Please design the housing that carries one suspension half-shaft of the rover. All distances run outward along the shaft from the rover's centre plane.

A gear case has a 56 mm bore from 43 to 58 mm. The body's side plate has a 56.4 mm hole, its outer face at 228, and four M5 threads on a 76 mm circle at 45°. The rocker's hub turns from 252 outward. The 25 mm shaft runs in two 6005 bearings (47 x 12 mm): the gear's shoulder stands at 45, the shaft's collar at 249. The shaft needs 0.2 mm of end play, so that tightening the gear never loads the balls.

An 8 mm pin in the hub, 31 mm below the axis, reaches in to 243 and must be stopped at ±20°; it can press with 3.9 kN. In the worst case the wheels put 736 N on the shaft at 371 mm. Four a year.

With 736 N acting at 371 mm, the bearings should stand as far apart as the shaft allows. Seats at the two ends put their centres 192 mm apart. The outer bearing then takes 736 x 320 / 192 = 1,230 N and the inner one 490 N.

The tube is turned from 6061-T6 and bored half-way from either end. The 43 mm bore leaves 2 mm shoulders behind the 47 mm seats. The outer seat is 12.2 mm deep, which gives the 0.2 mm of end play, and the shoulders' positions are held to 0.05.

The outside is a 55.96 mm pilot that slides through the side plate into the gear case. A 92 mm flange fills the space from the plate to 249 mm, so the outer bearing sits close to the leg. Its M5 heads are sunk 11 mm, clear of the turning hub. The stop is an arc slot 7 mm deep in the flange's face; the pin enters 6 mm and presses with about 81 MPa.

The model, in FreeCAD:

```python
"""Axle tube. z runs outward along the shaft from the rover's centre plane, and x points up."""

import math
import FreeCAD as App
import Part
from FreeCAD import Vector

Z = Vector(0, 0, 1)
CLEAR = {2.5: 2.9, 3: 3.4, 4: 4.5, 5: 5.5, 6: 6.6}  # ISO 273 clearance holes
LEAD = 0.5  # lead-in chamfer
PLAY = 0.04  # off a machined pilot


def sind(a):
    return math.sin(math.radians(a))


def cosd(a):
    return math.cos(math.radians(a))


def polar(r, a, z=0):
    return Vector(r * cosd(a), r * sind(a), z)


def circle_of(d, count, z=0, start=0):
    return [polar(d / 2, start + 360 * k / count, z) for k in range(count)]


LEG_X = 270
ROCKER_SWING = 20
ROCKER_HUB_W = 36
ROCKER_PIN_R = 31
ROCKER_PIN_D = 8
GEAR_BACK = 45
AXLE_RACE_D = 47
AXLE_RACE_W = 12
AXLE_FLOAT = 0.2  # end play in the outer seat: the gear is drawn against its shaft's shoulder, never against the bearings
AXLE_TUBE_D, AXLE_TUBE_BORE, AXLE_FLANGE_D, AXLE_PCD, AXLE_SINK = 56, 43, 92, 76, 11
AXLE_END = LEG_X - ROCKER_HUB_W / 2 - 3
BODY_W = 460
SKIN_T = 2
SIDE_X = BODY_W / 2 - SKIN_T


def half(corners):
    """Half the section of a round piece through corners (diameter, z), or (diameter, z, chamfer)."""
    points = [Vector(c[0] / 2, 0, c[1]) for c in corners]
    broken = []
    for k, (point, corner) in enumerate(zip(points, corners)):
        neighbours = (points[k - 1], points[(k + 1) % len(points)])
        broken += [point + (n - point).normalize() * corner[2] for n in neighbours] if len(corner) > 2 else [point]
    return Part.Face(Part.makePolygon(broken + broken[:1]))


def arc_slot(r, middle, swing, width, z):
    """The face of a slot at radius r that runs swing degrees to either side of middle."""
    start, end = middle - swing, middle + swing
    inner, outer = r - width / 2, r + width / 2
    arcs = [
        Part.Arc(polar(outer, start, z), polar(outer, middle, z), polar(outer, end, z)),
        Part.Arc(polar(outer, end, z), polar(r, end, z) + polar(width / 2, end + 90), polar(inner, end, z)),
        Part.Arc(polar(inner, end, z), polar(inner, middle, z), polar(inner, start, z)),
        Part.Arc(polar(inner, start, z), polar(r, start, z) + polar(width / 2, start - 90), polar(outer, start, z)),
    ]
    return Part.Face(Part.Wire([arc.toShape() for arc in arcs]))


def drill(shape, spots, way, d, depth):
    for s in spots:
        shape = shape.cut(Part.makeCylinder(d / 2, depth, s, way))
    return shape


def bearing_shoulders(end):
    return GEAR_BACK + AXLE_RACE_W, end - AXLE_RACE_W - AXLE_FLOAT


def bearing_tube(flange_d, flange_at, end):
    """The section of a flanged tube with a 6005 seat at either end."""
    pilot = AXLE_TUBE_D - PLAY
    inner, outer = bearing_shoulders(end)
    return half([(AXLE_RACE_D, GEAR_BACK, LEAD), (pilot, GEAR_BACK, 1), (pilot, flange_at), (flange_d, flange_at, LEAD), (flange_d, end, 1), (AXLE_RACE_D, end, LEAD),
                 (AXLE_RACE_D, outer), (AXLE_TUBE_BORE, outer), (AXLE_TUBE_BORE, inner), (AXLE_RACE_D, inner)])


screws = circle_of(AXLE_PCD, 4, AXLE_END, 45)
tube = bearing_tube(AXLE_FLANGE_D, SIDE_X, AXLE_END).revolve(Vector(0, 0, 0), Z, 360)
tube = tube.cut(arc_slot(ROCKER_PIN_R, 180, ROCKER_SWING, ROCKER_PIN_D + 0.2, AXLE_END).extrude(Z * -7))
tube = drill(tube, screws, Z * -1, CLEAR[5], AXLE_END - SIDE_X)
tube = drill(tube, screws, Z * -1, 9.5, AXLE_SINK)

result = tube
Part.show(result)
```
